Our mapping glider carries a compact camera under its wing, looking straight down. Design its housing; the wing's flat underside closes the top.

Measure from the camera's centre, x to the wingtip, y aft. The body is 84 x 52 x 21 mm, and its top sits 2 mm below the wing on a foam pad. A 32 mm lens at x = 12 stands out by 9 mm. The 1/4-20 tripod thread is in the rear face at x = -20, half way up. The power button is in front at x = -22. The door for card and cell is at the rear, centred on x = 14 and 40 mm long. A 10 x 6 mm USB plug enters the tipward end at y = 10. Button, door and plug lie half way up too. Button, door and plug must be reachable in the field.

The wing offers M2.5 nuts at x = ±22, y = ±35. Allow 0.45 kg at 5 g, and landings on rough grass. 60 a year.

Openings on several sides and a collar underneath would need a tool with slides. At 60 a year I print the box in PA12 powder, which is also tough enough for grass landings.

The walls are 1.4 mm thick, with 0.3 mm of play round the camera. That gives a box of 87.4 x 55.4 mm, 24.4 mm deep. The camera goes in from above and is held by its own tripod thread, through a 6.6 mm hole in the rear wall.

Four flanges, 10 mm wide and 2 mm thick, reach out to the nuts, one to each. At 5 g the payload pulls with 0.45 x 5 x 9.81 = 22 N, or 5.5 N a screw on average. If the load is centred under the lens, the two nearer screws take about 8.5 N each.

The lens looks out through a 34 mm opening. A 10 mm collar round it stands 2.4 mm past the lens, so grass meets the collar first. Windows of 24 x 14 mm in front and 44 x 15 mm behind open on button and door, and one of 12 x 8 mm takes the plug.

The model, in CadQuery:

```python
"""Camera box. Hangs under the wing, which closes its top. The camera is switched on, charged and emptied through its windows. The origin is on the wing's underside, over the camera's centre, and Z points up"""

import cadquery as cq

FOAM_FITTED = 2
BOARD_HOLE = 2.7
CAMERA, CAMERA_AT, LENS_D, LENS_L, LENS_X = (84, 52, 21), (80, 69), 32, 9, 12
BOX_WALL, BOX_PLAY, BOX_SCREWS, BOX_FLANGE_T, TRIPOD_X = 1.4, 0.3, (44, 70), 2, -20  # 1/4-20 tripod thread
BUTTON_WINDOW, DOOR_WINDOW = (-22, 24, 14), (14, 44, 15)  # x, length, height: the power button in front, the door of card and cell behind
CAMERA_PLUG, CAMERA_PLUG_Y = (6, 10, 12), 10  # mini-USB, at the camera's outer end
CAMERA_MID = FOAM_FITTED + CAMERA[2] / 2  # under the wing
BOX_DEPTH = FOAM_FITTED + CAMERA[2] + BOX_WALL


def corners(pitch):
    """Four places about the origin."""
    return [(i * pitch[0] / 2, j * pitch[1] / 2) for j in (-1, 1) for i in (-1, 1)]


BOX_SCREW_PLACES = [(CAMERA_AT[0] + x, CAMERA_AT[1] + y) for x, y in corners(BOX_SCREWS)]

length, width = (v + 2 * (BOX_PLAY + BOX_WALL) for v in CAMERA[:2])
screws = [(x - CAMERA_AT[0], y - CAMERA_AT[1]) for x, y in BOX_SCREW_PLACES]

box = (
    cq.Workplane("XY")
    .rect(length, width)
    .extrude(-BOX_DEPTH)
    .edges("|Z")
    .fillet(5)
    .faces("<Z")
    .edges()
    .fillet(2)
)
flange = (
    cq.Workplane("XY")
    .pushPoints([(x, 0) for x, y in screws[:2]])
    .slot2D(BOX_SCREWS[1] + 10, 10, 90)
    .pushPoints(screws)
    .circle(BOARD_HOLE / 2)
    .extrude(-BOX_FLANGE_T)
)
box = box.union(flange)

# guards the lens on landing
guard = cq.Solid.makeCone(
    LENS_D / 2 + 2.5, LENS_D / 2 + 5, LENS_L + 1, pnt=cq.Vector(LENS_X, 0, -BOX_DEPTH - LENS_L - 1)
)
lens = (
    cq.Workplane("XY", origin=(LENS_X, 0, -BOX_DEPTH))
    .circle(LENS_D / 2 + 1)
    .extrude(2 * LENS_L, both=True)
)
box = box.union(cq.Workplane(obj=guard)).cut(lens)

cavity = (
    cq.Workplane("XY")
    .rect(length - 2 * BOX_WALL, width - 2 * BOX_WALL)
    .extrude(BOX_WALL - BOX_DEPTH)
    .edges("|Z")
    .fillet(5 - BOX_WALL)
)
box = box.cut(cavity)

tripod = (
    cq.Workplane("XZ", origin=(TRIPOD_X, width / 2, -CAMERA_MID))
    .circle(3.3)
    .extrude(2 * BOX_WALL)
)
box = box.cut(tripod)

for way, (x, *size) in ((1, BUTTON_WINDOW), (-1, DOOR_WINDOW)):
    window = (
        cq.Workplane("XZ", origin=(x, 0, -CAMERA_MID))
        .rect(*size)
        .extrude(way * width)
        .edges("|Y")
        .fillet(3)
    )
    box = box.cut(window)

plug = (
    cq.Workplane("YZ", origin=(0, CAMERA_PLUG_Y, -CAMERA_MID))
    .rect(CAMERA_PLUG[1] + 2, CAMERA_PLUG[0] + 2)
    .extrude(length)
    .edges("|X")
    .fillet(2)
)
result = box.cut(plug)
```
